A grinder's tool spindle runs in a taper roller bearing, and its play is set by packing between the bearing housing's flange and the underside of the gear case. The housing has a 90 mm spigot, a 124 mm flange and four M6 screws on a 108 mm circle, at 45 degrees to the machine's axes. A mechanic must be able to change the packing with the gearbox shut, the spigot in place and the screws slackened but not removed. It carries the clamping force and 930 N from the floor, and sits in wet, abrasive spray. We need 1,200 pieces a year.

A full ring could go on only with the housing out, so each piece is half a ring and two of them slide in from opposite sides. The inside is 90.5 mm, just over the spigot, and the outside matches the 124 mm flange, so the packing supports nearly the whole face.

The two screws on each side stand in the way. Each gets a 7 mm slot that runs from the screw's place parallel to the sliding direction and opens into the bore, so the half passes both slackened screws. Each half stops 0.5 mm short of the middle, so the pair can't butt together before they are home.

A half must also come out again. The slackened housing drops only by the bearing's play, so a half that ended flush with the flange would show only a 0.5 mm edge, and a mechanic would have nothing to pull. Each half therefore has a tab in the middle of its outer edge, 12 mm wide and standing 10 mm out past the flange, with a 5 mm hole for a hook. The gear case leaves over 3 mm free above the hole for the hook's tip.

I use 0.5 mm stainless shim stock, which won't rust in the spray and change the setting. Laser cutting needs no tool, and other thicknesses can be cut from the same outline.

The part in CadQuery (millimetres):

```python
"""Shim."""

import math
import cadquery as cq


def sin(angle):
    return math.sin(math.radians(angle))


def cos(angle):
    return math.cos(math.radians(angle))


def polar(radius, angle, x=0, y=0):
    return (x + radius * cos(angle), y + radius * sin(angle))


def circle_of(count, diameter, start=0, x=0, y=0):
    return [polar(diameter / 2, start + 360 * k / count, x, y) for k in range(count)]


HOUSING_SEAT = 90
HOUSING_PCD = 108
SHIM_T = 0.5
HOUSING_D = 124
HOUSING_BOLTS = circle_of(4, HOUSING_PCD, 45)
TAB_W, TAB_REACH, TAB_HOLE = 12, 10, 5  # a hook in the tab's hole pulls the half out


def slot(length, width, at):
    """An upright slot with round ends."""
    return cq.Workplane("XY").center(*at).slot2D(length, width, 90).extrude(SHIM_T)


shim = (
    cq.Workplane("XY")
    .circle(HOUSING_D / 2)
    .circle((HOUSING_SEAT + 0.5) / 2)
    .extrude(SHIM_T)
)
shim = shim.cut(
    cq.Workplane("XY")
    .center(0, 0.5 - HOUSING_D / 2)
    .rect(2 * HOUSING_D, HOUSING_D)
    .extrude(SHIM_T)
)
for x, y in HOUSING_BOLTS[:2]:
    shim = shim.cut(slot(37, 7, (x, y - 15)))

tab = (
    cq.Workplane("XY")
    .center(0, HOUSING_D / 2 - 5)
    .box(TAB_W, TAB_REACH + 5, SHIM_T, centered=(True, False, False))  # it starts inside the ring
)
tab_hole = (
    cq.Workplane("XY")
    .center(0, HOUSING_D / 2 + TAB_REACH / 2)
    .circle(TAB_HOLE / 2)
    .extrude(SHIM_T)
)
shim = shim.union(tab).cut(tab_hole)

result = shim
```
